A tooth key is turned by a cross handle, gripped in the fist like that of a door key. Sizes are from the handle's centre, with x along the tool's shaft and y along the handle.

- Pass 5 N m either way to a steel tang, 6.04 mm square with 0.3 mm corner radii, that runs through along x and ends at x = −7.95.
- Seat a steel lug plate at x = 9: a hub of 11.6 mm, and an ear of 7.6 mm centred at y = −10.3, joined by a neck 4.5 mm wide. A 2.02 mm pin goes through the ear and reaches 6.8 mm below this seat.
- Seat a 10 mm screw head, 2 mm high, at x = −8, no higher than the grip's crest.
- Close both ends with plugs: spigots 8.08 mm across and 10 mm long, flanges 17.4 mm across.
- Length up to 106 mm; mass up to 40 g.
- Pale and carved like bone of about 1800, but no animal material.
- Dry indoor use, bare hands. 200 a year.

Ivory-coloured acetal gives the look, weighs about 30 g here and cuts cleanly. The body is turned from rod, 95.6 mm long, with a 20 mm grip, two waists and two beaded rims.

The square hole is broached to 6.00 mm for a drive fit. At 5 N m the pressure peaks at 5,000 / (4 × 2.7²/3 × 16.45) = 31 MPa, about half of what acetal stands.

The lug plate's pocket follows its outline with 0.25 mm of play, so the tang and pin locate it, not the pocket. The screw's recess is 10.2 mm wide and its floor is 2 mm below the grip's crest, which brings the top of the head level with it.

Four plain flats alternate with four checkered bands, which give the hand its grip. The checkering is 0.4 mm deep, and every line has the same 60° section, so one pointed cutter does them all.

Each 8 mm socket is 12 mm deep, and a 7.8 mm pilot runs on to 19.5 mm. That leaves room for the air trapped by the plug.

The model, in FreeCAD:

```python
"""Handle."""

from math import degrees, radians, sqrt, tan

import FreeCAD as App
import Part
from FreeCAD import Vector

BODY_END, GRIP_END = 47.8, 20
GRIP_R, RIM_R, WAIST_R, END_R = 10, 10.4, 7.3, 9
FACET = 9.5  # axis to each plain facet
BAND = 4  # half width of a checkered band
CHECKER_PITCH, CHECKER_ANGLE, CHECKER_DEPTH = 4, 25, 0.4
VEE = 60  # included angle of all engraved lines
FRONT_SEAT, BACK_SEAT = 9, -8  # flats for lug plate and tang screw
BACK_SEAT_D, SEAT_PLAY = 10.2, 0.25
TANG_HOLE = 6  # square, broached in handle and lug plate
SOCKET_D, SOCKET_L, SOCKET_PILOT, SOCKET_DEPTH = 8, 12, 7.8, 19.5  # the room behind the plug takes the trapped air
LUG_D = 7.6
LUG_NECK = 4.5
LUG_Y = -10.3
LUG_HUB = 11.6  # round the tang
PIN_HOLE = 2
PIN_L = 8

ORIGIN = Vector(0, 0, 0)
X_AXIS, Y_AXIS, Z_AXIS = Vector(1, 0, 0), Vector(0, 1, 0), Vector(0, 0, 1)
FOOT_Y, FOOT_R = GRIP_END + 0.8, 9.2  # foot of the grip's shoulder


def vee_section(at, along, depth):
    """Section of an engraved line whose root is at a point."""
    across = Z_AXIS.cross(along).normalize()
    up = along.cross(across)
    half = depth * tan(radians(VEE / 2))
    left, right = at - across * half + up * depth, at + across * half + up * depth
    return Part.Face(Part.makePolygon([at, right, left, at]))


def checker_lines(hand):
    """Start, middle and end of each line of the upper band that slants one way."""
    slope, reach, lines = tan(radians(CHECKER_ANGLE)), GRIP_END + 1, []
    count = int((GRIP_END + BAND / slope - 1) / CHECKER_PITCH)
    for k in range(-count, count + 1):
        centre = k * CHECKER_PITCH
        y0, y1 = max(centre - BAND / slope, -reach), min(centre + BAND / slope, reach)
        spots = [(hand * slope * (y - centre), y) for y in (y0, (y0 + y1) / 2, y1)]
        lines.append([Vector(x, y, sqrt(GRIP_R**2 - x**2) - CHECKER_DEPTH) for x, y in spots])
    return lines


def border_lines():
    """The two lines that frame the upper band, a little deeper than its checkering."""
    z = sqrt(GRIP_R**2 - BAND**2) - CHECKER_DEPTH - 0.1
    return [(Vector(x, -GRIP_END - 1, z), Vector(x, GRIP_END + 1, z)) for x in (-BAND, BAND)]


def straight_groove(start, end):
    """Cutter for a line along the handle."""
    return vee_section(start, Y_AXIS, 2 * CHECKER_DEPTH).extrude(end - start)


def curved_groove(start, middle, end):
    """Cutter for a line that bends round the grip."""
    path = Part.Arc(start, middle, end).toShape()
    section = vee_section(start, path.tangentAt(path.FirstParameter), 2 * CHECKER_DEPTH)
    angle = degrees(path.LastParameter - path.FirstParameter)
    return section.revolve(path.Curve.Center, path.Curve.Axis, angle)


def bulge(start, end, radius):
    """Arc of a given radius that bulges away from the axis."""
    chord = end - start
    sag = radius - sqrt(radius**2 - (chord.Length / 2) ** 2)
    middle = (start + end) * 0.5 + chord.cross(Z_AXIS).normalize() * sag
    return Part.Arc(start, middle, end).toShape()


def turned(edges, angle):
    """Solid turned from a closed (length, radius) profile, starting midway between two bands."""
    profile = Part.Face(Part.Wire(Part.sortEdges(edges)[0]))
    profile = profile.rotated(ORIGIN, Z_AXIS, 90).rotated(ORIGIN, Y_AXIS, 45)
    return profile.revolve(ORIGIN, Y_AXIS, angle)


def handle_end():
    """The turned handle from the foot of the grip to the end face."""
    end = Vector(BODY_END, END_R, 0)
    rim = Vector(BODY_END - 1.5, RIM_R, 0)
    neck = Vector(44.6, 9.8, 0)
    collar = Vector(24.5, 9, 0)
    shoulder = Vector(21.4, 9.4, 0)
    edges = [
        bulge(end, rim, 1.5),
        bulge(rim, neck, 2.7),
        Part.Arc(neck, Vector(35, WAIST_R, 0), collar).toShape(),
        bulge(collar, shoulder, 8),
    ]
    edges += Part.makePolygon([
        shoulder,
        Vector(FOOT_Y, FOOT_R, 0),
        Vector(FOOT_Y, 0, 0),
        Vector(BODY_END, 0, 0),
        end,
    ]).Edges
    return turned(edges, 360)


def grip_quarter():
    """The upper quarter of the grip, with its checkered band."""
    outline = Part.makePolygon([
        Vector(-FOOT_Y, 0, 0),
        Vector(-FOOT_Y, FOOT_R, 0),
        Vector(-GRIP_END, GRIP_R, 0),
        Vector(GRIP_END, GRIP_R, 0),
        Vector(FOOT_Y, FOOT_R, 0),
        Vector(FOOT_Y, 0, 0),
        Vector(-FOOT_Y, 0, 0),
    ])
    quarter = turned(outline.Edges, 90)
    families = [[straight_groove(*ends) for ends in border_lines()]]
    families += [[curved_groove(*spots) for spots in checker_lines(hand)] for hand in (1, -1)]
    for grooves in families:
        quarter = quarter.cut(grooves)
    return quarter


def lug_seat():
    """Cutter for the lug plate's seat in the handle."""
    hub = Part.makeCylinder(LUG_HUB / 2 + SEAT_PLAY, 2, Vector(FRONT_SEAT, 0, 0), X_AXIS)
    lug = Part.makeCylinder(LUG_D / 2 + SEAT_PLAY, 2, Vector(FRONT_SEAT, LUG_Y, 0), X_AXIS)
    width = LUG_NECK + 2 * SEAT_PLAY
    neck = Part.makeBox(2, -LUG_Y, width, Vector(FRONT_SEAT, LUG_Y, -width / 2))
    return hub.multiFuse([lug, neck]).removeSplitter()


quarter = grip_quarter()
end = handle_end()
parts = [quarter.rotated(ORIGIN, Y_AXIS, turn) for turn in (0, 90, 180, 270)]
parts.append(end.rotated(ORIGIN, Z_AXIS, 180))
handle = end.multiFuse(parts)

# four plain facets between the bands
facet = Part.makeBox(2, 2 * (GRIP_END + 1), GRIP_R, Vector(FACET, -GRIP_END - 1, -GRIP_R / 2))
facets = [facet.rotated(ORIGIN, Y_AXIS, turn) for turn in (45, 135, 225, 315)]

# seats, tang hole and pin hole
seats = [
    lug_seat(),
    Part.makeCylinder(BACK_SEAT_D / 2, GRIP_R, Vector(BACK_SEAT, 0, 0), Vector(-1, 0, 0)),
]
holes = [
    Part.makeBox(2 * GRIP_R, TANG_HOLE, TANG_HOLE, Vector(-GRIP_R, -TANG_HOLE / 2, -TANG_HOLE / 2)),
    Part.makeCylinder(PIN_HOLE / 2, PIN_L, Vector(FRONT_SEAT, LUG_Y, 0), Vector(-1, 0, 0)),
]

# sockets for the plugs
for side in (-1, 1):
    mouth, inward = Vector(0, side * BODY_END, 0), Vector(0, -side, 0)
    holes.append(Part.makeCylinder(SOCKET_D / 2, SOCKET_L, mouth, inward))
    holes.append(Part.makeCylinder(SOCKET_PILOT / 2, SOCKET_DEPTH, mouth, inward))

handle = handle.cut(facets + seats).cut(holes)

result = handle
Part.show(result)
```
